Background: a two-wire cable leaves the top of a motor's brake housing. This cap covers the opening, holds the cable and presses on a gasket.

Heights are from the housing's flat top, positions from the cable's axis.
- Cable: 6 mm. A hexagonal metal ring, 7.4 mm across flats and 4.5 mm long, is crimped on its jacket. A pull of 100 N and any twist must go from the ring into the cap.
- Two M2.5 x 14 screws at ±9 mm across the motor, with 5.1 x 0.6 mm spring washers. The housing has about 4 mm of thread for each.
- Gasket: 22.6 x 10.1 x 1.5 mm, to be squeezed by 20%.
- Wires need slack under the ring.
- Room: 28 mm across the motor, 14 mm toward the output, 24 mm to the rear, 15 mm high.
- 12,000 a year.

Pull and twist decide the inside. A hexagonal pocket, 7.6 mm at its mouth, takes the crimped ring from below, and the ring is bonded in. A pull presses it against the pocket's roof, where the hole is only 6.4 mm, and the six flats stop twist.

The cap is moulded in PBT-GF30 V0, which is stiff and holds its size. Its walls are 1.6 mm with 1.5 degrees of draft. It measures 24.5 x 12 mm and is 12 mm high, or 13.3 mm with the collar round the cable.

A thin skirt stands on the housing and leaves 1.2 mm for the gasket. So the skirt sets the 20% squeeze, whatever the screw torque.

The screw seats are 9.4 mm up. With the washer, a 14 mm screw reaches 4 mm into the housing. The seats are open to the sides, because at 6.2 mm across they reach past the cap's side wall. The ring ends 5.7 mm above the housing. The squeezed gasket takes 1.2 mm of that, so 4.5 mm stays free for slack wire.

The part in build123d (millimetres):

```python
"""Brake cap."""

from functools import cache
from math import cos, radians, sin, tan
from types import SimpleNamespace as Sizes
from build123d import *

FRAME = 60
CORE_DRAFT = 3
M25_CLEAR = 2.9
CAP_WALL, CAP_DRAFT, CROWN_R, CAP_EDGE_R = 1.6, 1.5, 50, 0.5
CAP_H, CAP_SEAT, COLLAR_H, SPOT_D = 12, 9.4, 1.3, 6.2
CAP_BOSS_D, CAP_PAD_D, CAP_PAD_T = 5.4, 9, 1.5
SEAL_T = 1.5
SEAL_SQUEEZE = 0.3
SKIRT = 0.85
CABLE_PLAY = 0.3
SEAL_ROOM = SEAL_T - SEAL_SQUEEZE
RING_TOP = 10.2
RING_L = 4.5
RING_PLAY = 0.1
RING_WALL = 1.2
MOTOR_CAP = Sizes(z=-75, width=26.5, front=21, back=11, front_r=4.5, back_r=1, crease=8, slope=22, screw_x=9.5, screw_y=-3, cable=8, collar=10.8, ring=9.4, ring_turn=30)
BRAKE_CAP = Sizes(z=-100.5, width=24.5, front=6, back=6, front_r=1, back_r=1, crease=0, slope=0, screw_x=9, screw_y=0, cable=6, collar=9.4, ring=7.4, ring_turn=0)


def rounded(corners):
    """A closed outline through corners (x, y) or (x, y, radius)."""
    with BuildSketch() as sketch:
        with BuildLine():
            FilletPolyline([c[:2] for c in corners], radius=[c[2] if len(c) > 2 else 0 for c in corners], close=True)
        make_face()
    return sketch.sketch


def profile(corners):
    """A half section (radius, z), to be revolved about z."""
    return Plane.XZ * rounded(corners)


def level(z, sketch):
    return Plane.XY.offset(z) * sketch


def turned(corners, angle):
    c, s = cos(radians(angle)), sin(radians(angle))
    return [(p[0] * c - p[1] * s, p[0] * s + p[1] * c, *p[2:]) for p in corners]


def hexagon(c, across, radius):
    """The outline of a cable's crimp ring, or of its pocket."""
    return [p for k in range(6) for p in turned([(across / 2 / cos(radians(30)), 0, radius)], c.ring_turn + 60 * k)]


def cap_corners(c, inset=0.0):
    x, front, back = c.width / 2 - inset, inset - c.front, c.back - inset
    front_r, back_r = (max(r - inset, 0.6) for r in (c.front_r, c.back_r))
    return [(-x, front, front_r), (x, front, front_r), (x, back, back_r), (-x, back, back_r)]


def side_slot(x, y, width):
    """Round about (x, y), and open toward the cap's side."""
    with BuildSketch() as sketch:
        with Locations((x * 1.5, y)):
            SlotCenterToCenter(abs(x), width)
    return sketch.sketch


def cap_screws(c):
    return [(c.screw_x, c.screw_y), (-c.screw_x, c.screw_y)]


def drafted(outline, z0, z1, angle):
    """An outline (corners or sketch) extruded from z0 to z1; it narrows by the draft angle on the way."""
    way = Vector(0, 0, z1 - z0).normalized()
    with BuildPart() as prism:
        extrude(level(z0, rounded(outline) if isinstance(outline, list) else outline), abs(z1 - z0), dir=way)
        draft([f for f in prism.faces() if abs(f.normal_at().Z) < 0.5], Plane((0, 0, z0), z_dir=way), angle)
    return prism.part


@cache
def cap_body(name, inset):
    """A cap's outside, or with inset its inside: a crowned block, the motor's with a sloping front."""
    c = CAPS[name]
    with BuildPart() as body:
        extrude(rounded(cap_corners(c, inset)), CAP_H + 1, taper=CAP_DRAFT)
        for slope in {0, c.slope}:
            way = Vector(0, -cos(radians(slope)), -sin(radians(slope)))
            with BuildSketch(Plane(origin=Vector(0, -c.crease, CAP_H) - way * FRAME / 2, x_dir=(1, 0, 0), z_dir=way)):
                with Locations((0, -CROWN_R)):
                    Circle(CROWN_R - inset)
            extrude(amount=FRAME, mode=Mode.INTERSECT)
    return body.part


CAPS = {"motor": MOTOR_CAP, "brake": BRAKE_CAP}


def cap(name):
    c = CAPS[name]
    top, seat = CAP_H, CAP_SEAT
    with BuildPart() as room:
        add(cap_body(name, CAP_WALL))
        # bosses for the screws, with a pad under each spot face
        for x, y in cap_screws(c):
            for d, z in ((CAP_BOSS_D, 0), (CAP_PAD_D, seat - CAP_PAD_T)):
                add(drafted(side_slot(x, y, d + 2 * (top - z) * tan(radians(1))), top, z, 1), mode=Mode.SUBTRACT)
    with BuildPart() as part:
        add(cap_body(name, 0))
        fillet([e for e in part.edges() if e.bounding_box().min.Z > 1], CAP_EDGE_R)
        revolve(profile([(0, top - 1), (c.collar / 2 + 0.1, top - 1), (c.collar / 2, top + COLLAR_H, 0.4), (0, top + COLLAR_H)]), Axis.Z)
        add(room.part, mode=Mode.SUBTRACT)
        add(drafted(cap_corners(c, SKIRT), 0, SEAL_ROOM, CAP_DRAFT), mode=Mode.SUBTRACT)
        # pocket for the crimp ring, and the cable's hole
        add(drafted(hexagon(c, c.ring + RING_PLAY + 2 * RING_WALL + 0.2, 2), RING_TOP + 0.5, RING_TOP - RING_L, 1))
        add(drafted(hexagon(c, c.ring + RING_PLAY + 0.1, 0.5), RING_TOP - RING_L, RING_TOP, 0.6), mode=Mode.SUBTRACT)
        hole = (c.cable + CABLE_PLAY) / 2
        revolve(profile([(0, RING_TOP), (hole + 0.05, RING_TOP), (hole, top + COLLAR_H), (0, top + COLLAR_H)]), Axis.Z, mode=Mode.SUBTRACT)
        # spot faces, open to the sides, and screw holes
        for x, y in cap_screws(c):
            add(drafted(side_slot(x, y, SPOT_D), top, seat, CORE_DRAFT), mode=Mode.SUBTRACT)
            with Locations((x, y, 0)):
                Cone(M25_CLEAR / 2 + seat * tan(radians(0.5)), M25_CLEAR / 2, seat, align=(Align.CENTER, Align.CENTER, Align.MIN), mode=Mode.SUBTRACT)
    return part.part


@cache
def make_brake_cap():
    return cap("brake")


result = make_brake_cap()
```
